- Job: gives a robotic lawn mower its grip on grass. The mower has two driven wheels and no other traction.
- Wheel: glass-filled polypropylene. Its rim is 33 mm wide and 196 mm across in the middle, 0.3 mm smaller in radius at each face.
- Twelve teeth stand on the rim's middle line, evenly spaced: 12 mm long round the rim, 2.5 mm wide, 1.2 mm high.
- The axle runs 106 mm above the ground, which sets the rolling radius.
- Torque: 2.4 N m steady, 4.5 N m peak, in both directions. Load about 30 N per wheel.
- Wet grass, soil and sun. Clippings must not pack the tread.
- 100,000 a year.

Grip in wet grass comes from edges that dig in, so I use tall lugs on a thin band. The band is 3.5 mm thick in the middle and the lugs rise another 4.5 mm to the 106 mm radius. There are 20 lugs in each half of the width, staggered by half a pitch, so a new edge meets the ground every 17 mm. Within one row the gaps are 26 mm wide at the band and 30 mm at the tips, and soil can fall out. Each lug tapers from about 5.5 mm at the band to 3.7 mm at its tip.

I mould the tyre in TPE straight over the wheel, in a grade that bonds to polypropylene. If the bond lets go, peak torque puts 4.5 / 0.098 = 46 N on the twelve teeth, about 1.3 MPa on their end faces. The teeth also stop the tyre from walking sideways. The mould parts in the middle plane, and the lugs have draft toward both faces.

The model, in build123d:

```python
"""Tyre."""

import math
from build123d import *

WALL = 3.5
RIB = 1.6
DRAFT = 1
WHEEL_R = 106
WHEEL_WIDTH = 33
RIM_R, TYRE_R, LUGS, LUG = 98, 101.5, 20, 4.5
WEB = 15
SPOKES = 6
SLOT = (44, 90, 11)
HEXAGON = 25.4
HUB_CIRCLE = 8.2
UP = Vector(0, 0, 1)


def tan(degrees):
    return math.tan(math.radians(degrees))


def polar(radius, degrees, x=0, y=0):
    return x + radius * math.cos(math.radians(degrees)), y + radius * math.sin(math.radians(degrees))


def rounded(corners, z=0, r=0, inset=0):
    """A level outline through corners (anticlockwise), rounded by r and moved inward by inset."""
    points, radii, ends, edges = [Vector(x, y, z) for x, y in corners], r if isinstance(r, (tuple, list)) else [r] * len(corners), [], []
    for before, p, after, radius in zip(points[-1:] + points, points, points[1:] + points[:1], radii):
        a, b = (p - before).normalized(), (after - p).normalized()
        turn = math.atan2(a.cross(b).Z, a.dot(b))
        p += UP.cross(a + b) * (inset / (1 + a.dot(b)))
        radius = max(radius - math.copysign(1, turn) * inset, 0.4) if radius else 0
        run = radius * math.tan(abs(turn) / 2)
        ends.append((p - a * run, p + (b - a).normalized() * (radius / math.cos(turn / 2) - radius), p + b * run))
    for corner, following in zip(ends, ends[1:] + ends[:1]):
        if (corner[0] - corner[2]).length > 1e-6:
            edges.append(Edge.make_three_point_arc(*corner))
        edges.append(Edge.make_line(corner[2], following[0]))
    return Wire(edges)


def tapered(corners, z0, z1, r=0, draft=DRAFT, inset=0):
    """A drafted extrusion: the outline holds at z0 and narrows toward z1."""
    if not draft:
        return Solid.extrude(Face(rounded(corners, z0, r, inset)), UP * (z1 - z0))
    return Solid.make_loft([rounded(corners, z0, r, inset), rounded(corners, z1, r, inset + abs(z1 - z0) * tan(draft))], True)


def rib(a, b, z0, z1, thick=RIB, draft=0.5):
    """A rib from a to b in plan, thick at z0."""
    a, b = Vector(*a), Vector(*b)
    across = UP.cross(b - a).normalized() * (thick / 2)
    return tapered([(p.X, p.Y) for p in (a - across, b - across, b + across, a + across)], z0, z1, 0, draft)


def hexagon(across):
    return [polar(across / math.sqrt(3), 60 * k) for k in range(6)]


def hub_screws():
    return [polar(HUB_CIRCLE, a) for a in (0, 120, 240)]


def hexagon_socket(floor, mouth):
    """The wall that takes a hexagon hub."""
    return tapered(hexagon(HEXAGON + 5.6), floor, mouth, 3) - tapered(hexagon(HEXAGON + 0.1), floor, mouth, 0, -0.5)


def make_wheel():
    middle, edge = WHEEL_WIDTH / 2, WHEEL_WIDTH / 2 * tan(DRAFT)
    with BuildPart() as wheel:
        with BuildSketch(Plane.XZ):
            Polygon((0, WEB), (RIM_R - 3.4, WEB), (RIM_R - 3.4 + edge, 0), (RIM_R - edge, 0), (RIM_R, middle), (RIM_R - edge, WHEEL_WIDTH), (RIM_R - 3.4 + edge, WHEEL_WIDTH),
                    (RIM_R - 3.4, WEB + WALL), (0, WEB + WALL), align=None)
        revolve(axis=Axis.Z)
        add(hexagon_socket(WEB, 3))
        # ribs, and teeth that key the tyre
        add([rib(polar(HEXAGON / 2 + 2, a), polar(RIM_R - 2, a), WEB, 4, 2.2) for a in range(15, 375, 30)])
        with BuildSketch(Plane.XY.offset(middle - 1.25)):
            with PolarLocations(RIM_R, 12, 15):
                Rectangle(2.4, 12)
        extrude(amount=2.5)
        with BuildSketch(Plane.XY.offset(WEB)):
            with PolarLocations(SLOT[1] + 1.7, SPOKES):
                Rectangle(3.6, 7.4)
            with Locations(hub_screws()):
                Circle(2.2)
        extrude(amount=WALL, mode=Mode.SUBTRACT)
    return wheel.part


middle = WHEEL_WIDTH / 2
with BuildPart() as tyre:
    with BuildSketch(Plane.XZ):
        Polygon((RIM_R - 2, 0), (TYRE_R - 0.6, 0), (TYRE_R, middle), (TYRE_R - 0.6, WHEEL_WIDTH), (RIM_R - 2, WHEEL_WIDTH), align=None)
    revolve(axis=Axis.Z)
    lug_plan = [(TYRE_R - 1.5, -LUG / 2 - 0.8), (WHEEL_R, -LUG / 2 + 0.4), (WHEEL_R, LUG / 2 - 0.4), (TYRE_R - 1.5, LUG / 2 + 0.8)]
    for end, start in ((0.4, 0), (WHEEL_WIDTH - 0.4, 180 / LUGS)):
        with PolarLocations(0, LUGS, start):
            add(tapered(lug_plan, middle, end))
    add(make_wheel(), mode=Mode.SUBTRACT)

result = tyre.part
```
